This post stands behind the door of a plug-in motor starter, carries the switch handle and takes the fitter's 120 N pull. Zero is its front plane, the handle's centreline and the frame's floor (H, in mm).

Screws: M4 to frame plates, 28 inboard, 32 and 50 behind, H18 and H287; M4 to braces, 31 outboard, 15 behind, H63.5 and H272; M5 to the handle's base, H84 and H224.

The 2 mm drive link passes 14.2 outboard, sweeping H146–165. The handle pawl pivots 6 inboard, H163; its 8 mm spring spans H169–191, 3.5 outboard. The door's 1.5 × 12 finger enters 20.5 inboard, from H160.

The door hook pivots 30 behind, H151, inboard of the frame screws' plane; its spring seats 66 behind, H136, and a rivet 47.8 behind, H172.3, stops its 12.5° swing. A screwdriver from the front must lift its tab, which is 2 mm thick, lies 10 to 18 behind at H140, ends 12.2 inboard and drops by up to 4.1 as the hook swings.

Latches turning in from H21.5 and H296.5 draw the door in 2 mm. 20,000 a year.

Many small interfaces meet here, so one folded sheet carries them all: 2 mm DC01, cut in a compound die, bent four times on a brake, tumbled and painted.

The 61 mm face turns into a web that reaches 58 mm back, past both rows of frame screws, and into a 24 mm flange for the braces. At each end 8 mm of the face leans forward at 15°. That gives 8 × tan 15° = 2.1 mm, so a turning latch pulls the door in by the 2 mm asked.

A 3.6 × 26 mm slot passes the drive link. The pawl's spring sits in a window in the face, under a tang cut from the upper edge. An arm of the web runs on to 73 mm and holds the hook's spring on another tang.

The hook's tab comes through a 13.5 × 9.5 mm window in the web. A screwdriver reaches it through an 11 × 3.5 mm slot in the face.

The part in CadQuery (millimetres):

```python
"""Handle post. A channel behind the door's slot, its face on y = 0.

The handle's centreline is x = -153, with inboard toward +x, and the frame's floor is z = 0.
Places such as HOOK_AT count y from the frame's back, 200 behind the face.
"""

from math import cos, radians, sin, tan
import cadquery as cq

THICK, THIN = 2, 1.5  # sheet; every inside bend radius is one thickness
PLAY = 0.2
CLEAR = {2.9: 3.2, 3: 3.4, 4: 4.5, 4.2: 4.8, 5: 5.5}
HEIGHT = 305
OPEN_X = -125  # the top and bottom plates end here, toward the wireway
PAN_SCREW = 18
FRAME_HOLE = 4.8
POST_SCREW_Y = (150, 168)
PAN_SCREW_Z = (PAN_SCREW, HEIGHT - PAN_SCREW)
POST_X, POST_Y, POST_FACE_Z, POST_WEB_Z, POST_WEB, POST_FLANGE = -186, 200, (29, 289), (10, 293), 58, 24
POST_SLOT, POST_SEAT = 26, (7, 12)  # for the drive link, and for the hook's spring
POST_RAMP, POST_RAMP_ANGLE = 8, 15  # at each end of its face; the door's latches ride up it and draw the door in by 2
BRACE_ZS = (63.5, 272)
BRACE_SCREW_Y = 185
BREAKER_AT = (-82, 12, 195)
YOKE_AT = (0, 35)
TOGGLE_SWING = 21
TOGGLE_Y = BREAKER_AT[1] + YOKE_AT[1]
BAIL_REACH = 47
BAIL_W = 26
BAIL_T = 3
HANDLE_AT, HANDLE_W, HANDLE_SWING = (-153, 238, 162), 26, 100  # when on, the handle's pointers land on its base
BASE_SCREWS = (-78, 62)
CRANK_R = 12
CRANK_START = -90 - HANDLE_SWING / 2
BAIL_X = (HANDLE_AT[0] - HANDLE_W / 2, -25)
PIVOT_D = 6
PIVOT_SHANK = 4
HOOK_AT = (170, 151)
HOOK_SWING = 12.5
HOOK_SPRING_AT = (134, 136)
HOOK_SPRING_L = 22
HOOK_WINDOW, DEFEAT_SLOT, DEFEAT_AT = ((8, 21.5), (-17.5, -8)), (11, 3.5), (-138, 135.5)  # in the post, for the tab and for a screwdriver
GATE_AT = (-147, 163)
GATE_SWING = 22
GATE_SPRING_AT = (-9.5, 6)
FINGER_X = -132.5
FINGER_H = 12


def polar(radius, angle, centre=(0, 0)):
    return centre[0] + radius * cos(radians(angle)), centre[1] + radius * sin(radians(angle))


def swung(point, angle, centre=(0, 0)):
    """Where a point of a lever lies when the lever, pivoted at centre, is turned by angle."""
    return polar(point[1], angle + 90, polar(point[0], angle, centre))


def outline(corners):
    """A polygon; a third number at a corner is its radius."""
    sketch = cq.Sketch().face(cq.Wire.makePolygon([cq.Vector(*c[:2]) for c in corners], close=True))
    for corner in corners:
        if len(corner) > 2 and corner[2]:
            nearest = cq.selectors.NearestToPointSelector((*corner[:2], 0))
            sketch = sketch.vertices(nearest).fillet(corner[2]).reset()
    return sketch


def field(xs, ys, r):
    """A rectangle between two x and two y."""
    return outline([(xs[0], ys[0], r), (xs[1], ys[0], r), (xs[1], ys[1], r), (xs[0], ys[1], r)])


def strip(line, t):
    """The section of bent sheet along its centre line; the inside radius of a bend is t."""
    points = [cq.Vector(*p) for p in line]
    normals = [cq.Vector(a.y - b.y, b.x - a.x).normalized() for a, b in zip(points, points[1:])]
    faces = {1: [], -1: []}
    for point, before, after in zip(points, [normals[0], *normals], [*normals, normals[-1]]):
        turn = before.cross(after).z
        for hand, corners in faces.items():
            corner = point + (before + after) * (hand * t / 2 / (1 + before.dot(after)))
            corners.append((corner.x, corner.y, 0 if abs(turn) < 1e-9 else t + t * (turn * hand < 0)))
    return outline(faces[1] + faces[-1][::-1])


def lean(height, draft):
    return height * tan(radians(draft))


BAIL_AT = (TOGGLE_Y, BREAKER_AT[2])
CRANK_PIN = polar(CRANK_R, CRANK_START, HANDLE_AT[1:])
HOOK_TAIL = swung((BAIL_REACH + BAIL_T, -BAIL_W / 2), -TOGGLE_SWING, BAIL_AT)
HOOK_STOP = swung((-22, HOOK_TAIL[1] - HOOK_AT[1] + (PIVOT_D - PLAY / 2) / 2), -HOOK_SWING, HOOK_AT)
FINGER_Z = GATE_AT[1] - lean(FINGER_X - THIN / 2 - GATE_AT[0], GATE_SWING / 2)  # its lower edge


def spring_tang(x, seat, way):
    """The corners of a tang that stands on an edge and enters the hook's spring."""
    return [(x - 2.3, seat), (x - 1.6, seat + way * 4, 1), (x + 1.6, seat + way * 4, 1), (x + 2.3, seat)]


mid = THICK / 2
(low, high), arm, seat = POST_WEB_Z, HOOK_SPRING_AT[0] - POST_Y, HOOK_SPRING_AT[1]
arm_end, under_arm = arm - POST_SEAT[0], seat - POST_SEAT[1]
roots = POST_FACE_Z[0] + POST_RAMP, POST_FACE_Z[1] - POST_RAMP
x, foot = [a + b for a, b in zip(GATE_AT, GATE_SPRING_AT)]
head = foot + HOOK_SPRING_L
window = [(x - 6, foot - 7, 1), (x - 6, head, 0.6), *spring_tang(x, head, -1), (x + 4.8, head, 0.6), (x + 4.8, foot, 4), (x + 3, foot - 7, 1)]  # for the pawl's spring

face_plane = cq.Workplane("XZ")
web_plane = cq.Workplane("YZ", origin=(OPEN_X - THICK, 0, 0))
flange_plane = cq.Workplane("YZ", origin=(POST_X, 0, 0))

channel = [(POST_X + mid, -POST_FLANGE), (POST_X + mid, -mid), (OPEN_X - mid, -mid), (OPEN_X - mid, -10)]
post = (
    cq.Workplane("XY", origin=(0, 0, roots[0] + THICK))
    .placeSketch(strip(channel, THICK))
    .extrude(roots[1] - roots[0] - 2 * THICK)
)
for root, s in zip(roots, (-1, 1)):
    ramp = [(-mid, root - 2 * s * THICK), (-mid, root), (lean(POST_RAMP, POST_RAMP_ANGLE) - mid, root + s * POST_RAMP)]
    post = post.union(
        cq.Workplane("YZ", origin=(POST_X + 3 * THICK, 0, 0))
        .placeSketch(strip(ramp, THICK))
        .extrude(OPEN_X - POST_X - 8 * THICK)
    )
web = outline([
    (-6, low, 3), (-6, high, 3), (-POST_WEB, high, 3), (-POST_WEB, seat, 2), *spring_tang(arm, seat, 1)[::-1],
    (arm_end, seat, 2), (arm_end, under_arm, 2), (-POST_WEB, under_arm, 2), (-POST_WEB, low, 3),
])
post = post.union(web_plane.placeSketch(web).extrude(THICK))

# holes in the web, the flange and the face
post = (
    post.copyWorkplane(web_plane)
    .pushPoints([(y - POST_Y, z) for y in POST_SCREW_Y for z in PAN_SCREW_Z])
    .circle(FRAME_HOLE / 2)
    .cutBlind(THICK)
    .pushPoints([(y - POST_Y, z) for y, z in (HOOK_AT, HOOK_STOP)])
    .circle((PIVOT_SHANK + 0.1) / 2)
    .cutBlind(THICK)
    .copyWorkplane(flange_plane)
    .pushPoints([(BRACE_SCREW_Y - POST_Y, z) for z in BRACE_ZS])
    .circle(FRAME_HOLE / 2)
    .cutBlind(THICK)
    .copyWorkplane(face_plane)
    .pushPoints([(HANDLE_AT[0], HANDLE_AT[2] + z) for z in BASE_SCREWS])
    .circle(CLEAR[5] / 2)
    .cutBlind(THICK)
    .pushPoints([GATE_AT])
    .circle((PIVOT_SHANK + 0.1) / 2)
    .cutBlind(THICK)
    .pushPoints([DEFEAT_AT])
    .slot2D(*DEFEAT_SLOT, 90)
    .cutBlind(THICK)
)

# openings in the face, for the drive link, the pawl's spring and the finger
slot_x = BAIL_X[0] - 2 * PLAY - mid
slot_w = THICK + 1.6
link_slot = field(
    (slot_x - slot_w / 2, slot_x + slot_w / 2),
    (CRANK_PIN[1] - POST_SLOT / 2, CRANK_PIN[1] + POST_SLOT / 2),
    1,
)
finger_slot = field((FINGER_X - 3, FINGER_X + 1.4), (FINGER_Z - 1.5, FINGER_Z + FINGER_H + 1.5), 1)
for opening in (link_slot, outline(window), finger_slot):
    post = post.copyWorkplane(face_plane).placeSketch(opening).cutBlind(THICK)

# the hook's window in the web
hook_ys = [HOOK_AT[0] - POST_Y + y for y in HOOK_WINDOW[0]]
hook_zs = [HOOK_AT[1] + z for z in HOOK_WINDOW[1]]
post = post.copyWorkplane(web_plane).placeSketch(field(hook_ys, hook_zs, 1)).cutBlind(THICK)

result = post
```
